All the thrust of a linear stage, 3,400 N in either direction, passes from its ball screw through this piece into the bed. The screw's axis is 27 above the bed's top. On it sit two angular contact bearings, each 32 outside and 10 wide, back to back; an M34 × 1 threaded ring, 4.5 thick and tightened to 30 N m, presses on their outer rings and must end flush, because the ball nut's screws can strike that side. On the other side a 22 mm locknut, 5.4 long, follows the bearings, and a coupling begins 6.5 behind them. The bed has slots along the travel, 30 either side of the axis, for M6 screws; in each lies a steel bar nut, 40 long, with two threads 16 apart. The carriage passes 48 above the bed, and its supports pass 42.5 either side of the axis. Dry workshop use; 500 a year.

The carriage leaves a tunnel 85 wide and 48 high. A milled 6061-T6 block of 80 × 46 passes with 2.5 mm at each side and 2 mm above. Ring, bearings, shoulder and locknut fit in a length of 30 mm.

Thrust 27 mm up tips the block with 92 N m. Four M6 at 7.5 kN, 16 × 60 mm apart, keep the foot closed up to 30 kN × 30 / 6 = 150 N m, and hold 4.5 kN by friction at 0.15.

The seat is 32.01 mm, with a shoulder bored 27.8 mm. At a friction of 0.15 the ring presses with 30,000 / (0.16 + 2.9 + 2.2) = 5,700 N; the terms are for the thread's pitch, its flanks and the ring's face. The shoulder's web is 2.5 mm thick and sees at most (5,700 + 3,400) / (π × 32 × 2.5) = 36 MPa in shear, about a quarter of the alloy's yield in shear. Seat, shoulder and thread are turned in one chucking, so the ring presses squarely. A 32 mm recess opens the motor side around the locknut.

The low ceiling costs metal: 3 mm remains over the seat and 2 mm over the thread.

The part in CadQuery (millimetres):

```python
"""Bearing block. It stands on z = 0; the side of the threaded ring (COVER in the names) is -x, the coupling's +x."""

import cadquery as cq

TAP_DRILL = {4: 3.3, 5: 4.2, 6: 5.0, 34: 33}
CLEAR = {4: 4.5, 5: 5.5, 6: 6.6}
BLOCK_M = 6
COVER_M = 34
EDGE = 0.3  # edge break
BASE_H = 30
CELL = 30
AXIS_Z = 57

B7201_D, B7201_T = 32, 10  # 7201 B, a pair back to back
BLOCK_L = 30
BLOCK_W = 80
BLOCK_H = 46
BLOCK_PATTERN, BLOCK_CBORE_D, BLOCK_CBORE_DEPTH = (16, 2 * CELL), 11, 8.5
BLOCK_RECESS_D = 32
BLOCK_RECESS_DEPTH, SHOULDER_D, SEAT_PLAY = 3, 27.8, 0.01
COVER_T = 4.5
COVER_THREAD, COVER_CORE_DEPTH = 5, 6.5
SEAT_DEPTH = COVER_T + 2 * B7201_T

seat, core = B7201_D + SEAT_PLAY, TAP_DRILL[COVER_M]

block = (
    cq.Workplane("XY")
    .box(BLOCK_L, BLOCK_W, BLOCK_H, centered=(True, True, False))
    .edges("|Z").chamfer(EDGE)
    .faces("|Z").edges().chamfer(EDGE)
    .faces(">Z").workplane(origin=(0, 0, 0))
    .rarray(*BLOCK_PATTERN, 2, 2)
    .cboreHole(CLEAR[BLOCK_M], BLOCK_CBORE_D, BLOCK_CBORE_DEPTH)
)

# (depth from the cover side, radius)
bore_profile = [
    (0, 0),
    (0, COVER_M / 2 + EDGE),
    (EDGE, COVER_M / 2),
    (COVER_THREAD, COVER_M / 2),
    (COVER_THREAD, core / 2),
    (COVER_CORE_DEPTH, core / 2),
    # H7 seat of the two 7201
    (COVER_CORE_DEPTH + (core - seat) / 2, seat / 2),
    (SEAT_DEPTH, seat / 2),
    (SEAT_DEPTH, SHOULDER_D / 2),
    (BLOCK_L - BLOCK_RECESS_DEPTH, SHOULDER_D / 2),
    (BLOCK_L - BLOCK_RECESS_DEPTH, BLOCK_RECESS_D / 2),
    (BLOCK_L - EDGE, BLOCK_RECESS_D / 2),
    (BLOCK_L, BLOCK_RECESS_D / 2 + EDGE),
    (BLOCK_L, 0),
]
bore = (
    cq.Workplane("XZ", origin=(-BLOCK_L / 2, 0, AXIS_Z - BASE_H))
    .polyline(bore_profile)
    .close()
    .revolve(360, (0, 0, 0), (1, 0, 0))
)

result = block.cut(bore)
```
